The rear half of a small articulated tractor ends in this piece, which holds the joint to the front half. Datum: joint axis at the piece's front face; x sideways, z up.

- A round bearing housing, 100 mm outside, passes through at the datum. It can load the piece with 22 kN vertically.
- Two round pegs of 35 mm at x = ±95, z = 0 stop the roll. Each takes up to 35 kN up or down, 33 mm ahead of the front face.
- The deck's underside lies at z = +75. The frame's 150 mm deep side plates end at x = ±285.
- Two 10 mm roll bar brackets are bolted on the front with M12 bolts at x = ±225, z = −30 and +40.
- Behind the front face, 100 mm is free, except close under the deck: the roll bar's four M12 bolts hang 20 mm down there with their nuts, at x = ±180 and ±270, centred 35 mm behind the face, and smaller bolts hang up to 8 mm down from 72 mm behind it.
- Outdoors, in mud.
- 25 a year.

The piece closes the frame's end and gathers the housing, pegs and brackets, so a flat plate does the job. I laser-cut it from 20 mm S355, 570 × 150 mm, to fill the space between the side plates and under the deck. It is then welded in.

The thickness comes from the pegs and bolts. A peg loaded 33 mm out needs a deep socket, and 20 mm also gives each M12 bolt 1.7 diameters of thread without a nut.

The housing hole is 100.3 mm and the peg holes are 35.3 mm. That 0.3 mm lets the round pieces slide in for welding. The four bracket holes are drilled and tapped after welding, so heat can't pull the threads out of place.

CAD program (CadQuery, mm):

```python
"""Nose plate, drawn flat: y here is the brief's z (up), and the thickness runs rearward along +z from the front face at z = 0."""

import cadquery as cq

FRAME_Z = 400
FRAME_H = 150
END_T = 20
NOSE_X = 285
MID_Z = FRAME_Z + FRAME_H / 2
TRUNNION_HOUSING_D = 100
ROLL_PEG_X, ROLL_PEG_D = 95, 35
CUT_PLAY = 0.3
BAR_FOOT_X = 225
CLEAT_BOLT_Z = (445, 515)


def both(half):
    return -half, half


def make_nose_plate():
    return (
        cq.Workplane("XY")
        .rect(2 * NOSE_X, FRAME_H)
        .extrude(END_T)
        .faces(">Z")
        .workplane(origin=(0, 0, END_T))
        .hole(TRUNNION_HOUSING_D + CUT_PLAY)
        .pushPoints([(x, 0) for x in both(ROLL_PEG_X)])
        .hole(ROLL_PEG_D + CUT_PLAY)
        .pushPoints([(x, z - MID_Z) for x in both(BAR_FOOT_X) for z in CLEAT_BOLT_Z])
        .hole(12)
    )


result = make_nose_plate()
```
